- The left eye of a painted frog shell: a big white bulge that looks forward and can be recognised across a classroom.
- Datum: centre of the shell's flat roof surface. The eye's back is upright, its middle 38 behind, 42 left and 6.8 below.
- It sits astride the roof's left edge. That edge is rounded to 4.8, about a line 37 left and 4.8 below; outside it the side falls 47 in 50.5.
- A separate card disc closes the back. The eye is glued to disc and shell.
- It should look like built-up paper and add little weight high up.
- Loads: handling and the odd knock. 30 a year.

An eye that straddles a rounded edge needs an underside cut to two flat faces and the curve between them. Printing in PLA makes that directly, with support, and 30 a year doesn't pay for a mould.

The form is a dome 42 mm across at the back and 30 mm deep. Its profile is a little fuller than an ellipse, so it reads as a bulging eye from the front. The shell's own outer surface is cut out of it, which leaves a close glue line along the roof and the side.

To keep weight off the top, the dome is hollow with a 1.3 mm wall and open at the back, where the disc covers it. Fourteen shallow creases run from near the rim towards the tip, over the part that shows, and give it the look of pasted paper.

The model, in CadQuery:

```python
"""Left eye, drawn with the middle of its back at the origin and its tip toward +z; on the shell, +z looks forward and +y leans 27 degrees outward from upright.

EYE_X, EYE_Y and EYE_Z run forward, left and up from the middle of the shell's rim, 88.8 below the centre of the roof's surface.
"""

import math
import cadquery as cq

DECK_L = 192
ROOF_W = 74
SLOPE_RUN, SLOPE_RISE = 50.5, 47
SKIRT_H = 37
FOLD_R, CARD_T, PAPER_T = 3, 1, 0.8
CORE_OUT = FOLD_R + CARD_T
SKIN_OUT = CORE_OUT + PAPER_T
ROOF_H = SKIRT_H + SLOPE_RISE
WRINKLE_SEED = 5
WRINKLE_ROOT = 0.1
EYE_X, EYE_Y, EYE_Z = -38, 42, 82  # middle of the eye's back
EYE_R, EYE_L, EYE_FULL, EYE_WALL = 21, 30, 2.3, 1.3
EYE_CREASES, EYE_LEAN = 14, 27  # the line between its two feet falls outward by this angle
STRIP = 10


def polar(radius, degrees):
    return radius * math.cos(math.radians(degrees)), radius * math.sin(math.radians(degrees))


def shell_form(grown):
    """The shell's cross-section beside the eye, grown by so much and run along z; it runs on below the rim."""
    top = ROOF_W / 2
    half = [(top + SLOPE_RUN, -STRIP), (top + SLOPE_RUN, SKIRT_H), (top, ROOF_H)]
    return (
        cq.Workplane("XY")
        .polyline(half + [(-u, v) for u, v in reversed(half)])
        .close()
        .offset2D(grown)
        .extrude(DECK_L, both=True)
    )


def random_words(seed):
    """The 32-bit words of a Mersenne Twister (MT19937) started from a small whole number."""
    size, mask = 624, 0xFFFFFFFF
    state = [19650218]
    for i in range(1, size):
        state.append((1812433253 * (state[-1] ^ (state[-1] >> 30)) + i) & mask)
    i = 1
    for k in range(2 * size - 1):
        mixed = state[i - 1] ^ (state[i - 1] >> 30)
        if k < size:
            state[i] = ((state[i] ^ (mixed * 1664525)) + seed) & mask
        else:
            state[i] = ((state[i] ^ (mixed * 1566083941)) - i) & mask
        i += 1
        if i == size:
            state[0] = state[-1]
            i = 1
    state[0] = 0x80000000

    i = 0
    while True:
        word = (state[i] & 0x80000000) | (state[(i + 1) % size] & 0x7FFFFFFF)
        state[i] = state[(i + 397) % size] ^ (word >> 1) ^ (0x9908B0DF if word & 1 else 0)
        word = state[i]
        word ^= word >> 11
        word ^= (word << 7) & 0x9D2C5680
        word ^= (word << 15) & 0xEFC60000
        yield word ^ (word >> 18)
        i = (i + 1) % size


def uniform(chance, low, high):
    """The next random number between low and high."""
    a, b = next(chance) >> 5, next(chance) >> 6
    return low + (high - low) * ((a * 2**26 + b) / 2**53)


def wrinkle(spine, normals, width, height):
    """A crease of paper along a line of points: sharp on top, dying away at both ends."""
    sections = []
    for k, (spot, normal) in enumerate(zip(spine, normals)):
        size = 0.12 if k in (0, len(spine) - 1) else 1
        across = (spine[-1] - spine[0]).cross(normal).normalized() * (width * size / 2)
        root = spot - normal * WRINKLE_ROOT
        tip = root + normal * ((height + WRINKLE_ROOT) * size)
        sections.append(cq.Wire.makePolygon([root - across, root + across, tip], close=True))
    return cq.Solid.makeLoft(sections, True)


def eye_curve(share, wall=0):
    """Radius and height on the eye's dome, from 0 at its back to 1 at its tip."""
    out, along = (abs(v) ** (2 / EYE_FULL) for v in polar(1, 90 * share))
    return (EYE_R - wall) * out, (EYE_L - wall) * along


def eye_dome(wall=0):
    """The solid dome, smaller all round by the wall."""
    points = [eye_curve(share, wall) for share in (0, 0.2, 0.4, 0.6, 0.8)] + [(0, EYE_L - wall)]
    return (
        cq.Workplane("XZ")
        .spline(points, tangents=[(0, 1), (-1, 0)])
        .lineTo(0, 0)
        .close()
        .revolve(360, (0, 0), (0, 1))
    )


def eye_creases():
    chance, creases = random_words(WRINKLE_SEED), []
    for k in range(EYE_CREASES):
        turn, first = 15 + k * 165 / EYE_CREASES, uniform(chance, 0.06, 0.25)
        spine, normals = [], []
        for step in range(5):
            out, along = eye_curve(first + 0.07 * step)
            x, y = polar(out, turn - 3 * step + uniform(chance, -1.5, 1.5))
            spine.append(cq.Vector(x, y, along))
            normals.append(cq.Vector(x / EYE_R**2, y / EYE_R**2, along / EYE_L**2).normalized())
        creases.append(wrinkle([p - n * (2 * WRINKLE_ROOT) for p, n in zip(spine, normals)], normals, 2.8, 0.65))
    return creases


def make_left_eye():
    shell = (
        shell_form(SKIN_OUT)
        .translate((-EYE_Y, -EYE_Z, -EYE_X))
        .rotate((0, 0, 0), (0, 0, 1), EYE_LEAN)
    )
    return (
        eye_dome()
        .cut(eye_dome(EYE_WALL))
        .union(cq.Workplane("XY").newObject(eye_creases()))
        .cut(shell)
    )


result = make_left_eye()
```
